A farm drone's body is built on this part. Datum: body centre, top face; x aft, y right.

- Four tube clamps stand on top, on the diagonals, centred 102 mm out. Each has five M3 bolts: one central, four at ±12 mm along and ±22.5 mm across. Each clamp brings 51 N m of bending, shared with a second deck 41.5 mm higher.
- Leg bolts, M4: (±38.5, ±110.8) and (±69.5, ±110.8). Under the sheet, 8 mm bearers lead the legs' bending into three bolts of each clamp.
- Shell pillars, 8 mm thick, pass at (±20, ±110.8).
- Four damping balls button into 5 mm holes, on the axes 22 mm out.
- M3 screws for boards: (±64, ±14), (94, ±18).
- Looms and cooling air pass through. A key reaches terminals below at (−3.5, −38) and (11.5, −38).
- Room: x −116 to 119, y ±124, diagonals 135. Tube seals dip 0.5 mm below the top face from 132.6 mm out.
- Dew and fertiliser dust; 3,000 a year.

Everything here bolts to one plane, so a flat sheet will do, and a laser cuts outline, windows and holes in one go. I take 6061 aluminium, anodised against fertiliser.

The clamp's bending becomes 51 / 0.0415 = 1.2 kN in the plane of the sheet. Over five bolts that is 246 N each, or 55 MPa of bearing on 3 × 1.5 mm, so 1.5 mm is enough.

The outline follows the body at 118 mm aft, 123 mm to the sides and 134 mm on the diagonals. In front it stops at 114 mm. A 20 mm wide notch, 3 mm deep, clears each tube seal.

A window inboard of each clamp passes looms and air. Toward each side these run into a larger opening, which also admits the terminal key. Left plain, they would meet in four sharp 45° points of sheet, at about (±28, ±59), which can chafe a loom. So these points are rounded to 1 mm radius, and the edges of the openings are deburred before anodising. Between them a bridge runs fore and aft, about 28 mm wide at its narrowest, and carries the damping balls.

CAD program (CadQuery, mm):

```python
"""Lower deck. The origin is the body's centre on the underside; the top face, the brief's datum, is at z = 1.5."""

import math
import cadquery as cq

ARM_Z = 508  # plane of all tube axes
ROOTS = (135, 225, 315, 45)
M3_FREE = 3.4
M4_FREE = 4.5
BODY_X, BODY_Y, BODY_CORNER, BODY_BOW, BODY_ROUND = 122, 127, 138, 540, 14
SHELL_SCREW_X = 20
DECK_T, DECK_INSET, DECK_Z = 1.5, 4, 20  # DECK_Z: their inner faces
DECK_WINDOW = (38, 70, 22)  # from, to and half width along each root
SIDE_WINDOW = (29, 62, 28)  # the like toward each side
SADDLE_R = 102
BEARER_T, LEG_PAD_T = 8, 2.5  # the pad stands proud of the shell, which the legs therefore do not load
LEG_SEAT_Z = -DECK_Z - DECK_T - BEARER_T - LEG_PAD_T
SADDLE_HOLES = [(0, 0)] + [(u, v) for u in (-12, 12) for v in (-22.5, 22.5)]
POWER_HOLES = [(x, y) for x in (-64, 64) for y in (-14, 14)]
CONTROL_HOLE = 22
DAMPER_SEAT = 5
RADIO_X = 94
RADIO_HOLE = 18
SKID_Y = 243
CAP_D = 30
LEG_X = 54
LEG_LEAN = 16
SOCKET_BOLT_X = 15.5


def sin(degrees):
    return math.sin(math.radians(degrees))


def cos(degrees):
    return math.cos(math.radians(degrees))


def polar(r, degrees):
    return r * cos(degrees), r * sin(degrees)


SHOULDER_T = (ARM_Z + LEG_SEAT_Z - CAP_D / 2) / cos(LEG_LEAN)
SHOULDER_Y = SKID_Y - SHOULDER_T * sin(LEG_LEAN)
SOCKET_BOLTS = [(x + dx, y) for y in (-SHOULDER_Y, SHOULDER_Y) for x in (-LEG_X, LEG_X) for dx in (-SOCKET_BOLT_X, SOCKET_BOLT_X)]
SHELL_SCREWS = [(x, y) for y in (-SHOULDER_Y, SHOULDER_Y) for x in (-SHELL_SCREW_X, SHELL_SCREW_X)]
DAMPER_HOLES = [polar(CONTROL_HOLE, 90 * k) for k in range(4)]


def block(x0, x1, y0, y1, radius=0):
    """A block with rounded upright edges, as thick as the deck."""
    body = cq.Workplane("XY").center((x0 + x1) / 2, (y0 + y1) / 2).rect(abs(x1 - x0), abs(y1 - y0)).extrude(DECK_T)
    return body.edges("|Z").fillet(radius) if radius else body


def holes(spots, d):
    return cq.Workplane("XY").pushPoints(spots).circle(d / 2).extrude(DECK_T)


def turned(body, degrees):
    return body.rotate((0, 0, 0), (0, 0, 1), degrees)


def body_plate(inset):
    """The body from above: flat ends, bowed sides, and a corner face for each root tube."""
    x, corner = BODY_X - inset, BODY_CORNER - inset
    plate = block(-x, x, -2 * BODY_Y, 2 * BODY_Y).intersect(turned(block(-corner, corner, -corner, corner), 45))
    for side in (1, -1):
        plate = plate.intersect(holes([(0, side * (BODY_Y - BODY_BOW))], 2 * (BODY_BOW - inset)))
    return plate.edges("|Z").fillet(BODY_ROUND - inset)


LOWER_DECK_HOLES = {M4_FREE: SOCKET_BOLTS, 9: SHELL_SCREWS, DAMPER_SEAT: DAMPER_HOLES, M3_FREE: POWER_HOLES + [(RADIO_X, -RADIO_HOLE), (RADIO_X, RADIO_HOLE)]}
SADDLE_BOLTS = [(SADDLE_R + u, v) for u, v in SADDLE_HOLES]  # along each root

deck = body_plate(DECK_INSET)
for a in ROOTS:
    deck = deck.cut(turned(block(DECK_WINDOW[0], DECK_WINDOW[1], -DECK_WINDOW[2], DECK_WINDOW[2], 6), a))  # wires and cooling air
    deck = deck.cut(turned(block(BODY_CORNER - 7, BODY_CORNER + 7, -10, 10, 2.5), a))  # room for the grommet
for side in (1, -1):  # leads between the boards, and the key for the battery terminals
    deck = deck.cut(block(-SIDE_WINDOW[2], SIDE_WINDOW[2], side * SIDE_WINDOW[0], side * SIDE_WINDOW[1], 3))

tip_x, tip_y = SIDE_WINDOW[2], SIDE_WINDOW[2] + DECK_WINDOW[2] * math.sqrt(2)  # where the two kinds of window leave a point of sheet
deck = (
    deck.edges("|Z")
    .filter(lambda e: math.hypot(abs(e.Center().x) - tip_x, abs(e.Center().y) - tip_y) < 0.1)
    .fillet(1)  # spares the looms
)

deck = deck.cut(block(-BODY_X, 8 - BODY_X, -BODY_Y, BODY_Y))  # passes the screws of the camera bar
for d, spots in LOWER_DECK_HOLES.items():
    deck = deck.cut(holes(spots, d))
for a in ROOTS:
    deck = deck.cut(turned(holes(SADDLE_BOLTS, M3_FREE), a))

result = deck
```
